Please design the cushion for the end stop of our robot's base joint. The base has a curved pocket on a radius of 86 mm: 15 mm wide, 23 mm deep, corners of 4.5 mm. A steel slider sits in its middle, and on each side of it 69.7 mm of pocket, measured along the arc, is left for one cushion. The turret turns 1 mm above the pocket's top; in its underside, over the middle of the pocket's width, runs the groove for the dogs, 10.5 mm wide and 7 mm deep. When the arm overruns, a lug drives the slider into one cushion. The blow is 73 J from the arm and about 30 J from motor and gear, with the drive already cut off. The force must stay under 17 kN, where the steel dogs yield. The cushions lie in grease and must keep the slider from rattling. Two per arm, 800 a year.

Rubber hardly changes its volume, so in a closed pocket the empty space decides the stroke. A solid block of 14 x 23.5 mm would fill over 90 % of the section below the turret's face, and after about 6 mm it could only squeeze up into the turret's groove. I give it a slot 4.5 mm wide from above and another from below, with a 5 mm web between them. That H section fills about 70 %, which leaves a stroke of about 21 mm as the rubber bulges into its own slots. The groove adds another 20 % of room, which I count only as a reserve.

The material is polyurethane (TPU) of 60 Shore D, injection moulded; 800 a year pays for a simple two-part tool. The outline tapers by 0.1 mm a side from mid-height, where the tool parts. The piece is the same either way up, so it fits both sides of the slider.

At 70 mm long it goes in with 0.3 mm of preload. I estimate 95 J at 7.5 kN over the stroke; the last few joules come as the pocket fills. A crash test must confirm it.

CAD program (FreeCAD, mm):

```python
"""J1 buffer."""

import math
import FreeCAD as App
import Part
from FreeCAD import Vector

SEAM = 1
J1_STOP_R = 86
J1_STOP_POCKET = (15, 23)  # wide, deep
J1_STOP_CORNER = 4.5
J1_SLIDER_HIGH = J1_STOP_POCKET[1] + SEAM / 2

# an H section, which fills 70 % of the pocket's and bulges into its own slots
J1_BUFFER_LONG = 70
J1_BUFFER_WIDE = 14
J1_BUFFER_HIGH = J1_SLIDER_HIGH
J1_BUFFER_WEB = 5
J1_BUFFER_SLOT = 4.5


def polar(radius, angle, centre=(0, 0)):
    return centre[0] + radius * math.cos(math.radians(angle)), centre[1] + radius * math.sin(math.radians(angle))


def inset(chain, distance):
    return [(u, v, r - distance) for u, v, r in chain]


def arcs(chain):
    """Start, middle and end of the arc that the outline runs along on each circle of a chain."""
    normals = [math.degrees(math.atan2(b[1] - a[1], b[0] - a[0]) - math.acos((a[2] - b[2]) / math.dist(a[:2], b[:2]))) for a, b in zip(chain, chain[1:] + chain[:1])]
    out = []
    for (u, v, r), start, end in zip(chain, normals[-1:] + normals, normals):
        sweep = (end - start) % 360 if r > 0 else -((start - end) % 360)
        out.append([polar(r, start + sweep * share, (u, v)) for share in (0, 0.5, 1)])
    return out


def arc_strip(r, long, wide, corner):
    """A strip with round corners, bent on the radius r; its middle lies on the y axis."""
    out, bore = r + wide / 2, r - wide / 2
    (a, b), (d, c) = ([(*polar(at, 90 + s * math.degrees(long / 2 / r - corner / at)), corner) for s in (-1, 1)] for at in (out - corner + 0.01, bore + corner + 0.01))
    return [a, (0, 0, out), b, c, (0, 0, -bore), d]


def contour(chain, z):
    """The closed wire round a chain of circles, at height z."""
    edges = []
    bends = [[Vector(x, y, z) for x, y in bend] for bend in arcs(chain)]
    for (start, middle, end), following in zip(bends, bends[1:] + bends[:1]):
        edges += [Part.Arc(start, middle, end).toShape(), Part.makeLine(end, following[0])]
    return Part.Wire(edges)


def tiers(*levels):
    """A ruled loft through (height, chain) pairs."""
    return Part.makeLoft([contour(chain, z) for z, chain in levels], True, True)


outline = arc_strip(J1_STOP_R, J1_BUFFER_LONG, J1_BUFFER_WIDE, J1_STOP_CORNER)
body = tiers((-J1_BUFFER_HIGH / 2, inset(outline, 0.1)), (0, outline), (J1_BUFFER_HIGH / 2, inset(outline, 0.1)))

slot = arc_strip(J1_STOP_R, J1_BUFFER_LONG - J1_BUFFER_WIDE + J1_BUFFER_SLOT, J1_BUFFER_SLOT, 1.5)
for s in (1, -1):
    body = body.cut(tiers((s * J1_BUFFER_WEB / 2, inset(slot, 0.1)), (s * (J1_BUFFER_HIGH / 2 + 1), inset(slot, -0.1))))

result = body
Part.show(result)
```
